- 12,000 a year, four in each slide table.
- Job: close the end of a roller groove, so that rollers and spacers cannot leave it.
- Datum: the steel guide's end face. Across it, y = 0 is the grooved side and z = 0 the mid-height.
- Guide: 10 mm wide and 6 mm high. The groove is 3.7 mm high at its mouth and 2 mm deep; a lead-in for the rollers opens it to 4.2 mm high at the end face.
- Fixing point: an M2.5 thread at y = 4.5, z = 0, for a countersunk screw 4 mm long with a 4.7 mm head. At least 2 mm of it must engage.
- A fixed rail passes at y = -0.5.
- Room outward from the end face: 1.5 mm at the table's rear. Nothing may stand beyond that.
- Load: up to about 60 N outward, in the cold, when a roller row that has crept is pushed back.
- Greased, open to shop air.

At 12,000 a year a small flat plate suits a stamping die. I take 304 strip, which needs no plating in the open guide.

The strip is 1.5 mm thick, all the room there is. The countersink is 5.5 mm wide, more than the head's 4.7 mm edge, because the head's 90° cone is sized to 5.5 mm and only trimmed to 4.7 mm. In a 4.7 mm countersink the head would stand out by up to (5.5 - 4.7) / 2 = 0.4 mm, beyond the room. The countersink is 1.3 mm deep, with 0.2 mm of steel left on either side at the outer face; the head lies flush, and 2.5 mm of the screw is in the guide.

The plate is 9 x 5.9 mm with its hole in the middle. Centred on the thread, it runs from the grooved side to 1 mm short of the guide's back, and closes the groove except for two small corners at its mouth. It stays 0.05 mm inside the guide's top and bottom, and it does not reach toward the rail.

The four corners are cut by 1.5 mm and rounded by 0.8 mm. The outline is symmetric both ways, so one piece fits every guide end, and only the countersunk face has to point outward. After stamping it is countersunk, tumbled to remove burrs, and passivated.

The part in CadQuery (millimetres):

```python
"""Guide stopper.

Origin: on the screw's axis (the brief's y = 4.5, z = 0), in the face that lies on the guide's end.
X runs along the guide's height, Y across the guide, and Z outward from its end face.
"""

import cadquery as cq

CLEARANCE = {2.5: 2.9, 3: 3.4, 4: 4.5}  # ISO 273, medium
STOPPER_SINK_D = 5.5  # the full 90 degree cone of an ISO 7046 M2.5 head, whose edge is trimmed to 4.7
STOPPER_T, STOPPER_R = 1.5, 0.8
STOPPER_SCREW_M = 2.5
GUIDE_STOPPER_W, GUIDE_STOPPER_H, GUIDE_STOPPER_CORNER = 9, 5.9, 1.5
RAIL_STOPPER_PITCH = 7
width = GUIDE_STOPPER_W
height = GUIDE_STOPPER_H
screws = 1
corner = GUIDE_STOPPER_CORNER

plate = cq.Workplane("XY").rect(height, width).extrude(STOPPER_T)
if corner:
    plate = plate.edges("|Z").chamfer(corner)
plate = (
    plate.edges("|Z")
    .fillet(STOPPER_R)
    .faces(">Z")
    .workplane(origin=(0, 0, STOPPER_T))
    .rarray(RAIL_STOPPER_PITCH, RAIL_STOPPER_PITCH, 1, screws)
    .cskHole(CLEARANCE[STOPPER_SCREW_M], STOPPER_SINK_D, 90)
)

result = plate
```
